A toy's battery case is closed by this piece, which also carries the toy's flat body on top. Datum: centre of the seam with the lower half, z up.

- The lower half is 58 mm square with 1.5 mm walls. The lid must centre itself on it.
- The flat body rests at z 10.
- Two M2.5 screws pass through at x ±24 and reach 5.5 mm below the seam. Each carries a clip of 4.5 mm diameter, 0.5 mm thick, at the seam. It must be able to rise 8 mm and never come out at the top.
- Two AA cells lie along y at x ±13, axes at z 0.2; they must not rattle up or be clamped.
- The lower half's -y wall has a notch at x 22.2, open to the seam: 3.2 mm wide at its floor, 8.3 mm down, with sides sloped at 4°. Leads of 1.1 mm lie at the bottom.
- Fitted the wrong way round, it must not screw down.
- Make 2,000 a year, for indoor use.

ABS moulding gives a 58 x 58 x 10 mm shell with 1.5 mm walls and 1° draft, from a mould that opens straight at the seam.

The screw posts are 7 mm across with a 4.8 mm bore for the clips. The bore ends at the 1.5 mm top wall, where the hole narrows to 2.9 mm. That leaves 8.5 mm for a 0.5 mm clip, so it rises 8 mm and stops.

Six ribs stand 1.5 mm beyond the seam and centre the lid with 0.15 mm of play. Hollowed ribs end 0.5 mm above the cells, which keeps them down without clamping.

A tapered tongue closes the lead notch. At 6.8 mm it leaves 1.5 mm below it for the 1.1 mm leads. Turned round, the tongue stands on the other half's rim and holds the lid 6.8 mm open. With the lid level, the screws end 1.3 mm short of the other half. But one tongue cannot keep it level: pressed down along the far edge, the lid tilts, the gap at the screws falls to 6.8 x 29 / 57 = 3.5 mm, and both can catch by about 2 mm. The lid still stands 6.8 mm open at the tongue. So the tongue stops the lid from closing, but not the screws from starting, and that need is missed. Both screws must move 2 mm toward -y, with their posts in both halves and their holes in the flat body: with the lid turned round, they then come down 2 + 2 = 4 mm beside their threads.

CAD program (CadQuery, mm):

```python
"""Case lid, built open side up: z = 0 is its top face, the seam is at z = 10, and the brief's -y is at +y.

The tray is the lower half; CELL_H and LEAD_NOTCH_H count up from its underside.
"""

import math
import cadquery as cq

PLAY = 0.3  # on the clips' diameter, and on each side of the tongue
CASE_W = 58
CASE_HALF_H = 10
CASE_R, CASE_EDGE_R = 1.5, 0.8
ROOM_R, ROOM_EDGE_R = 0.9, 0.5
WALL = 1.5
DRAFT = 1
RIB_T = 1.1
RIB_DRAFT = 0.5
NOTCH_DRAFT = 4
ROOM_W = CASE_W - 2 * WALL
POST_X = 24  # the two body screws
POST_D = 7
POST_HOLE_D = 2.9  # clearance for M2.5
LOCATOR_AT, LOCATOR_W, LOCATOR_DROP, LOCATOR_PLAY = 24, 1.6, 1.5, 0.15  # lid ribs that enter the tray
LEAD_NOTCH_X, LEAD_NOTCH_W, LEAD_NOTCH_H, TONGUE_L = 22.2, 3.2, 1.7, 6.8
CLIP_D = 4.5
CLIP_ROOM_D = CLIP_D + PLAY  # up the lid's posts: the screws can rise 8 mm, and leave the tray's threads after 5.5
CELL_D = 14.3
CELL_X, CELL_H = 13, 10.2  # the leads pass underneath
CRADLE_Y, CRADLE_W, CRADLE_H, CRADLE_PLAY = 14, 12, 3, 0.15
CELL_LIFT = 0.5  # room between a cell and the lid's ribs
POSTS = [(-POST_X, 0), (POST_X, 0)]


def drafted_block(width, floor, corner_r, edge_r):
    outline = cq.Sketch().rect(width, width).vertices().fillet(corner_r).reset()
    return (
        cq.Workplane("XY", origin=(0, 0, CASE_HALF_H))
        .placeSketch(outline)
        .extrude(floor - CASE_HALF_H, taper=DRAFT)
        .faces("<Z")
        .edges()
        .fillet(edge_r)
    )


def case_skin():
    """The outside of tray and lid alike, from z = 0 to the seam."""
    return drafted_block(CASE_W, 0, CASE_R, CASE_EDGE_R)


def case_shell():
    """What tray and lid share: walls and the two screw posts."""
    floor = cq.Workplane("XY", origin=(0, 0, WALL))
    posts = floor.pushPoints(POSTS).circle(POST_D / 2).extrude(CASE_HALF_H - WALL, taper=RIB_DRAFT)
    # webs join the posts to the walls
    webs = (
        cq.Workplane("XY", origin=(0, 0, WALL))
        .rarray(ROOM_W - 2, 1, 2, 1)
        .rect(3, POST_D - 2)
        .extrude(CASE_HALF_H - WALL, taper=RIB_DRAFT)
    )
    return case_skin().cut(drafted_block(ROOM_W, WALL, ROOM_R, ROOM_EDGE_R)).union(posts).union(webs)


def cradles(axis_h):
    """Four ribs, hollowed to the two cells."""
    cells = (
        cq.Workplane("XZ", origin=(0, 0, axis_h + CRADLE_PLAY))
        .pushPoints([(-CELL_X, 0), (CELL_X, 0)])
        .circle(CELL_D / 2 + CRADLE_PLAY)
        .extrude(CASE_W / 2, both=True)
    )
    return (
        cq.Workplane("XY", origin=(0, 0, WALL))
        .rarray(2 * CELL_X, 2 * CRADLE_Y, 2, 2)
        .rect(CRADLE_W, RIB_T)
        .extrude(CRADLE_H, taper=RIB_DRAFT)
        .cut(cells)
    )


edge = ROOM_W / 2 - LOCATOR_PLAY
locators = [
    cq.Location((0, 0, 0), (0, 0, 1), angle) * cq.Location((edge, side * LOCATOR_AT, 0))
    for angle, side in ((0, -1), (0, 1), (90, 1), (180, -1), (180, 1), (270, -1))
]
spread = 2 * math.tan(math.radians(NOTCH_DRAFT))
tongue_w = LEAD_NOTCH_W + (CASE_HALF_H - LEAD_NOTCH_H) * spread - 2 * PLAY

lid = case_shell().union(cradles(2 * CASE_HALF_H - CELL_H - CELL_LIFT))

# six ribs stand proud of the seam and centre the lid in the tray
for start, top, out in ((WALL, CASE_HALF_H, 0.8), (CASE_HALF_H, CASE_HALF_H + LOCATOR_DROP, 0)):
    shrink = (start - WALL) * math.tan(math.radians(RIB_DRAFT))
    rib = (
        cq.Workplane("XY", origin=((out - LOCATOR_W + shrink) / 2, 0, start))
        .rect(LOCATOR_W + out - shrink, RIB_T + 0.3 - 2 * shrink)
        .extrude(top - start, taper=RIB_DRAFT if out else NOTCH_DRAFT)
    )
    for locator in locators:
        lid = lid.union(cq.Workplane(obj=rib.val().moved(locator)))

# the tongue fills the lead notch; the wrong way round it stands on the tray's rim and holds the lid open
tongue = (
    cq.Workplane("XY", origin=(LEAD_NOTCH_X, (CASE_W - WALL) / 2, CASE_HALF_H))
    .rect(tongue_w, WALL)
    .workplane(offset=TONGUE_L)
    .rect(tongue_w - TONGUE_L * spread, WALL - 2 * TONGUE_L * math.tan(math.radians(DRAFT)))
    .loft()
)
lid = lid.union(tongue)

for x, y in POSTS:
    screw_hole = cq.Solid.makeCone(POST_HOLE_D / 2, POST_HOLE_D / 2 + 0.05, WALL, cq.Vector(x, y, 0))
    clip_room = cq.Solid.makeCone(
        CLIP_ROOM_D / 2, CLIP_ROOM_D / 2 + 0.08, CASE_HALF_H - WALL, cq.Vector(x, y, WALL)
    )
    lid = lid.cut(cq.Workplane(obj=screw_hole)).cut(cq.Workplane(obj=clip_room))

result = lid
```
